In a servo's gear train, this compound gear turns freely on a fixed 1.5 mm steel pin at up to 2,660 rpm. A brass pinion drives it: 10 teeth, module 0.25, 20 degrees, teeth 0.49 mm thick, 9.0 mm away. It drives a nylon wheel, also 9.0 mm away: 37 teeth, module 0.4, 20 degrees, teeth 0.407 mm thick. Heights count from the pad it runs on: the brass pinion reaches 2.15 mm, the nylon wheel lies from 1.35 to 3.2 mm, and another gear on the same pin rests on this one at 3.45 mm, turning much more slowly. The nylon wheel, the pad and that gear are all of PA6 with 30% glass fibre. Input torque peaks at 22 mN m on this gear; both meshes need 0.05 mm of backlash and are greased. We need 200,000 a year.

Speed matters more than strength here: 22 mN m on a 1.6 mm pitch radius is only 14 N. Acetal slides well on steel, so it runs on the pin without a bush. It slides well against plain nylon too, but the glass fibres in this nylon can scour it once they come through the moulded skin. The grease slows that; wear of the pinion's teeth and of the faces on the pad and under the slower gear is still to be measured in a life run. The gear is injection moulded, and its bore is then reamed to 1.53 mm.

The centre distances fix 62 teeth on the wheel and 8 on the pinion. The wheel is 1.1 mm thick, which leaves 0.25 mm under the nylon wheel passing above. The pinion's teeth are 0.8 mm thick on the pitch circle, twice their partner's, because eight-tooth pinions are weak at the root. Full-round roots leave 0.54 mm of plastic over the bore.

A hub 2.6 mm across stands 0.15 mm above the pinion. The slower gear rests on this small ring and not on tooth ends, so friction acts at a small radius.

CAD program (build123d, mm):

```python
"""First gear."""

import math
from collections import namedtuple
from build123d import *

UP = (Align.CENTER, Align.CENTER, Align.MIN)
LEAD_IN, SMALL_LEAD_IN = 0.3, 0.15  # the small one where the wall has no room for more
Gear = namedtuple("Gear", "teeth above under")
Stage = namedtuple("Stage", "module pressure_angle thickness backlash pinion wheel")
STAGE_1 = Stage(0.25, 20, 1.95, 0.05, Gear(10, 1.48, 0.37), Gear(62, 0.44, 1.3))  # motor to gear 1
STAGE_2 = Stage(0.4, 20, 2, 0.05, Gear(8, 1.45, 0.3), Gear(37, 0.5, 0.98))  # gear 1 to gear 2
WHEEL_GAP = 0.25
GEAR_BORE_D = 1.53  # reamed: 0.025 of play on the m6 pins
GEAR_1_Z = 21.3
GEAR_1_FACE = 1.1
GEAR_2_FACE = 1.85
THRUST_HUB_D, THRUST_HUB_H = 2.6, 0.15  # on gear 1: gear 3 stands on it
GEAR_2_Z = GEAR_1_Z + GEAR_1_FACE + WHEEL_GAP
GEAR_3_Z = OUTPUT_Z = GEAR_2_Z + GEAR_2_FACE + WHEEL_GAP
GEAR_1_H = GEAR_3_Z - GEAR_1_Z


def polar(radius, degrees):
    return radius * math.cos(math.radians(degrees)), radius * math.sin(math.radians(degrees))


def lead_in(diameter, way, size=LEAD_IN):
    """Chamfers the mouth of a hole at each current location; way is 1 if the hole goes up from there, -1 if down."""
    Cone(diameter / 2 + size, diameter / 2, size, rotation=(0 if way > 0 else 180, 0, 0), align=UP, mode=Mode.SUBTRACT)


def tip_radius(stage, gear):
    return stage.module * (gear.teeth / 2 + gear.above)


def teeth(stage, gear, thickness):
    """Involute teeth, one of them on +x; under the base circle a flank runs on toward the centre. Each root is one round, tangent to both flanks."""
    angle, radius, pitch = math.radians(stage.pressure_angle), stage.module * gear.teeth / 2, 360 / gear.teeth
    base, foot, tip = radius * math.cos(angle), radius - stage.module * gear.under, tip_radius(stage, gear)
    slope = lambda r: math.acos(min(base / r, 1))
    involute = lambda a: math.tan(a) - a
    half = lambda r: math.degrees(thickness / (2 * radius) + involute(angle) - involute(slope(r)))
    flank = [foot, *[base / math.cos(slope(foot) + (slope(tip) - slope(foot)) * f) for f in (0.35, 0.6, 0.82, 1)]]
    gap = math.radians(pitch / 2 - half(foot))
    root = foot * (math.cos(gap) - math.sin(gap) * math.tan(math.pi / 4 - (slope(foot) + gap) / 2))
    edges = []
    for at in (k * pitch for k in range(gear.teeth)):
        rising, falling = [polar(r, at - half(r)) for r in flank], [polar(r, at + half(r)) for r in reversed(flank)]
        run = [*rising, polar(tip, at), *falling, polar(root, at + pitch / 2), polar(foot, at + pitch - half(foot))]
        edges += [Edge.make_three_point_arc(*run[i:i + 3]) for i in range(0, len(run) - 2, 2)]
    return Face(Wire(edges))


def pinion(stage):
    return teeth(stage, stage.pinion, stage.module * stage.thickness)


def wheel(stage):
    return teeth(stage, stage.wheel, stage.module * (math.pi - stage.thickness) - stage.backlash)


def pin_bore(bottom, top):
    """Cuts a gear's bore, with the larger lead-in at the lower end, where the pin enters."""
    with Locations((0, 0, bottom)):
        Cylinder(GEAR_BORE_D / 2, top - bottom, align=UP, mode=Mode.SUBTRACT)
        lead_in(GEAR_BORE_D, 1)
    with Locations((0, 0, top)):
        lead_in(GEAR_BORE_D, -1, SMALL_LEAD_IN)


with BuildPart() as gear:
    extrude(wheel(STAGE_1), GEAR_1_FACE, dir=(0, 0, 1))
    extrude(pinion(STAGE_2), GEAR_1_H - THRUST_HUB_H, dir=(0, 0, 1))
    Cylinder(THRUST_HUB_D / 2, GEAR_1_H, align=UP)
    pin_bore(0, GEAR_1_H)

result = gear.part
```
